A mower's small starter battery rides on top of its main battery bank. Its carrier also continues the bank's hold-down bar to the right-hand tie rod. Datum: the tie rod's axis; x rearward, y toward the machine's middle (mm).

- Tie rod: M8, with its nut on top.
- Hold-down bar: hollow, 40 wide, 20 high, with a 2.5 wall, centred on x 0, ends at y 164.5. Bar and carrier rest on one rubber pad.
- Starter battery: 98 along x, 151 along y, 95 high, 3.9 kg, centred at x 5, y 88. The bar's end stops it on the inner side; the carrier must stop it on the outer side.
- Its strap has two M5 screws at y 67, 132 apart, centred on x 5. There is no room for nuts below.
- In a 2 g jolt the bank pulls the tie rod with 430 N.
- 250 a year; vibration and damp.

The piece is a battery seat and the end of a beam, so it is one flat plate of 6 mm S235, laser-cut with one lip folded up. It welds under the end of the bar.

At the bar the plate is 86 mm wide, but butted against the bar's end it would meet it over only 40 mm. The tie rod's 430 N at 164.5 mm makes 71 N m there, and 71,000 / (40 × 6² / 6) = 296 MPa, without counting the support of the battery beneath. That is above the 235 MPa at which S235 yields, and the hollow bar's end would give the weld still less to hold. So the bar's designer is asked to cut away its lowest 6 mm over its last 50 mm, and the plate runs on under it there, 86 mm wide. It is welded along both walls and across the end of the cut, where the weld is dressed flush for the rubber pad below. The full width then counts: 71,000 / (86 × 6² / 6) = 138 MPa. The plate also gives the M5 strap screws 6 mm of thread, so they need no nuts.

The plate is narrower than the battery. It widens to 154 mm only at the strap screws, and a 40 mm tongue reaches the tie rod's 9 mm hole.

The lip is 24 mm wide and stands beside the tie rod's nut, 34 mm above the seat. Its face is 7 mm from the battery, so that the 6 mm bend radius starts beyond the battery's edge. But the nut's corners reach 7.5 mm from the rod's axis, which leaves 5 mm to the battery, so a sliding battery would strike the nut before the bare lip. The lip therefore carries a rubber pad 6 mm thick, 24 wide and 28 high, glued on its face above the bend, which stops the battery after 1 mm.

The model, in build123d, of the steel alone, without the lip's rubber pad:

```python
"""Starter tray. Welded under the hold-down bar's end, which locates the starter battery; a folded lip, with a rubber pad 6 thick glued on its face, keeps it from sliding out.
Drawn in the machine's axes: the tie rod stands at x = -395, y = 402, and y runs outward, against the brief's y; z = 0 is the plate's underside."""

from build123d import *

SIDES = (-1, 1)  # left, right
CLEAR = {3: 3.4, 4: 4.5, 5: 5.5, 6: 6.6, 8: 9, 10: 11, 12: 13.5, 16: 17.5}  # clearance holes
TIE_Y = 402
BAR_X = -395
STARTER_BATTERY, STARTER_X, STARTER_Y, STRAP_Y = (98, 151, 95), -390, 314, 335


def either_end(at, spacing):
    return [(at[0] + s * spacing / 2, at[1]) for s in SIDES]


def end_view(x=0):
    """Sketches in y and z."""
    return Plane.YZ.offset(x)


def outline(points, mode=Mode.ADD):
    """A polygon through the points, whichever way round they run."""
    points = list(points)
    area = sum(a[0] * b[1] - a[1] * b[0] for a, b in zip(points, points[1:] + points[:1]))
    return Polygon(*(points if area > 0 else points[::-1]), align=None, mode=mode)


def round_corners(sketch, points, radius):
    fillet([sketch.vertices().sort_by_distance((*p, 0))[0] for p in points], radius)


def holes(points, d):
    with Locations(*points):
        Circle(d / 2, mode=Mode.SUBTRACT)


def bent_section(middle, t, r):
    """The section of a sheet that is bent with inside radius r at each corner of its middle line."""
    line = [Vector(*p) for p in middle]
    ways = [(b - a).normalized() for a, b in zip(line, line[1:])]
    left = [Vector(-w.Y, w.X) for w in ways]
    mitres = [left[0], *((a + b) / (1 + a.dot(b)) for a, b in zip(left, left[1:])), left[-1]]
    faces = {s: [tuple(p + m * s * t / 2)[:2] for p, m in zip(line, mitres)] for s in SIDES}
    with BuildSketch() as section:
        outline(faces[1] + faces[-1][::-1])
        for k in range(1, len(line) - 1):
            inner = 1 if ways[k - 1].cross(ways[k]).Z > 0 else -1
            round_corners(section, [faces[inner][k]], r)
            round_corners(section, [faces[-inner][k]], r + t)
    return section.sketch


BAR_T = 6
BAR_ENDS = (-TIE_Y - 13, STARTER_Y - STARTER_BATTERY[1] / 2 - 1)
BAR_LAP = 50  # the plate runs on so far under the bar, whose lowest 6 must be cut away there
STRAP_SCREWS = either_end((STARTER_X, STRAP_Y), STARTER_BATTERY[0] + 34)

lip, half = STARTER_Y + STARTER_BATTERY[1] / 2 + BAR_T / 2 + 1, STARTER_BATTERY[0] / 2 - 6
with BuildPart() as tray:
    with BuildSketch():
        outline([(STARTER_X + x, y) for x, y in ((-half, BAR_ENDS[1] - BAR_LAP), (half, BAR_ENDS[1] - BAR_LAP), (half, lip - 2 * BAR_T), (-half, lip - 2 * BAR_T))])
        with Locations((STARTER_X, STRAP_Y)):
            RectangleRounded(STRAP_SCREWS[1][0] - STRAP_SCREWS[0][0] + 22, 30, 8)
        with Locations((BAR_X - 2, TIE_Y - 12)):
            RectangleRounded(40, 50, 8)
        holes(STRAP_SCREWS, 5)
        holes([(BAR_X, TIE_Y)], CLEAR[8])
    extrude(amount=BAR_T)
    extrude(end_view(STARTER_X + half) * bent_section([(lip - 3 * BAR_T, BAR_T / 2), (lip + BAR_T, BAR_T / 2), (lip + BAR_T, 40)], BAR_T, BAR_T), 24, dir=(-1, 0, 0))

result = tray.part
```
